Behind the moving head of a soldering robot, a drag chain brings in the cables. Its end needs a support on the head, under a sheet hood.

Datum: the middle of the head's back plate, on its rear face.

- The back plate has holes for two M4 screws from the front, 30 mm left and 47 mm right, at one height.
- The chain's end bracket sits on top with two M3 screws, 13.5 mm right, 60 and 74 mm back. Allow 20 N up or down.
- The hood's side walls are 107.6 mm apart inside. Each is held by two M3 screws, 12 and 36 mm back, level with the M4 screws. Its rear wall is at 92.8 mm.
- Two feeder cables must pass down through an oval grommet, 46 x 30 mm, centred 16 mm right and 28 mm back.

400 pieces a year.

One plate can carry the chain and hold the hood in shape. It is 107.6 mm wide, so that both hood walls lie flat against its edges, and 89 mm deep, which leaves 3.8 mm to the rear wall.

All fixings except the chain's go into the edges, and that sets the thickness. At 8 mm, an M4 thread in mid-edge still has 2 mm of metal on each side. The chain's 20 N at 67 mm make 1,340 N mm. The screws resist this over the 4 mm to the plate's edge, so the pair pulls with 335 N, which is light for two M4.

The cable opening has 8 mm corners for its grommet and lies between the back plate and the chain's bracket. The plate is milled from 6061-T6 from both sides, and the edge holes are tapped in a jig. It stays bare, since the hood covers it.

CAD program (build123d, mm):

```python
"""Chain ledge. Its origin is level with its underside, in the middle of the back plate's front face, 10 mm ahead of the datum."""

import math
from build123d import *

RIGHT = (1, 0, 0)
BACK = (0, 1, 0)
DOWN = (0, 0, -1)
SIDES = (-1, 1)
PITCH = {2.5: 0.45, 3: 0.5, 4: 0.7, 5: 0.8, 6: 1, 8: 1.25}
TAP_DRILL = {2.5: 2.05, 3: 2.5, 4: 3.3, 5: 4.2, 6: 5, 8: 6.8}
X_MOTOR = -214.5
X_AT = 204
HEAD_Y = 377
HEAD_W = 110
SKIN = 1.2
HEAD_IN = HEAD_W / 2 - SKIN
BACK_T = 10
HOOD_D = 94
HOOD_SCREWS = (22, 46)
LEDGE_T, LEDGE_BOLTS, LEDGE_EXIT = 8, (-30, 47), ((16, 38), (46, 30))  # carries the chain's end and the hood
CHAIN_Y = 454
CHAIN_H = 18
CHAIN_PITCH = 22
CHAIN_START, CHAIN_LOWER, CHAIN_UPPER, CHAIN_SCREWS = -116, 13, 6, 14
CHAIN_END = CHAIN_START + (CHAIN_LOWER - CHAIN_UPPER - 1) * CHAIN_PITCH
HEAD_X = X_MOTOR + X_AT
CUT = Mode.SUBTRACT


def facing(point, way, across=None):
    """A place whose z points that way."""
    return Location(Plane(point, across or (BACK if abs(way[0]) > 0.9 else RIGHT), way) if across or not (way[0] and way[1]) else Plane(point, z_dir=way))


def on_z(z, points):
    return [(x, y, z) for x, y in points]


class Outline(BaseSketchObject):
    """A polygon through (x, y); a third number rounds that corner."""

    def __init__(self, points, mode=Mode.ADD):
        corners, edges = [], []
        for before, here, after in zip(points[-1:] + points[:-1], points, points[1:] + points[:1]):
            p = Vector(*here[:2])
            if len(here) < 3 or not here[2]:
                corners.append([p])
                continue
            a, b = (Vector(*before[:2]) - p).normalized(), (Vector(*after[:2]) - p).normalized()
            half = math.radians(a.get_angle(b)) / 2
            corners.append([p + a * (here[2] / math.tan(half)), p + (a + b).normalized() * (here[2] / math.sin(half) - here[2]), p + b * (here[2] / math.tan(half))])
        for corner, following in zip(corners, corners[1:] + corners[:1]):
            if len(corner) == 3:
                edges.append(Edge.make_three_point_arc(*corner))
            if (corner[-1] - following[0]).length > 1e-6:
                edges.append(Edge.make_line(corner[-1], following[0]))
        face = Face(Wire(edges))
        super().__init__(face if face.normal_at().Z > 0 else -face, 0, None, mode)


class Panel(Outline):
    """A rectangle between two x and two y, with round corners."""

    def __init__(self, xs, ys, r=0, mode=Mode.ADD):
        super().__init__([(xs[0], ys[0], r), (xs[1], ys[0], r), (xs[1], ys[1], r), (xs[0], ys[1], r)], mode)


def span(size, middle=0):
    return (middle - size / 2, middle + size / 2)


def pegs(points, way, d, length, mode=Mode.ADD):
    with Locations(*[facing(p, way) for p in points]):
        Cylinder(d / 2, length, align=(Align.CENTER, Align.CENTER, Align.MIN), mode=mode)


def holes(points, way, d, depth):
    pegs(points, way, d, depth, CUT)


def tapped(points, way, m, depth, blind=False):
    """Threads at their major diameter; a blind one is drilled three pitches deeper."""
    holes(points, way, m, depth)
    if blind:
        holes(points, way, TAP_DRILL[m], depth + 3 * PITCH[m])


CHAIN_HEAD_SCREWS = [(CHAIN_END - CHAIN_H / 2 - 4 - HEAD_X, CHAIN_Y - HEAD_Y + s * CHAIN_SCREWS / 2) for s in SIDES]

with BuildPart() as ledge:
    with BuildSketch():
        Panel(span(2 * HEAD_IN), (BACK_T, BACK_T + HOOD_D - 5))
        with Locations(LEDGE_EXIT[0]):  # the feeder's cables leave here
            RectangleRounded(*LEDGE_EXIT[1], 8, mode=CUT)
    extrude(amount=LEDGE_T)
    tapped([(x, BACK_T, LEDGE_T / 2) for x in LEDGE_BOLTS], BACK, 4, 7.5, blind=True)
    tapped(on_z(LEDGE_T, CHAIN_HEAD_SCREWS), DOWN, 3, LEDGE_T)
    for s in SIDES:
        tapped([(s * HEAD_IN, y, LEDGE_T / 2) for y in HOOD_SCREWS], (-s, 0, 0), 3, 6, blind=True)

result = ledge.part
```
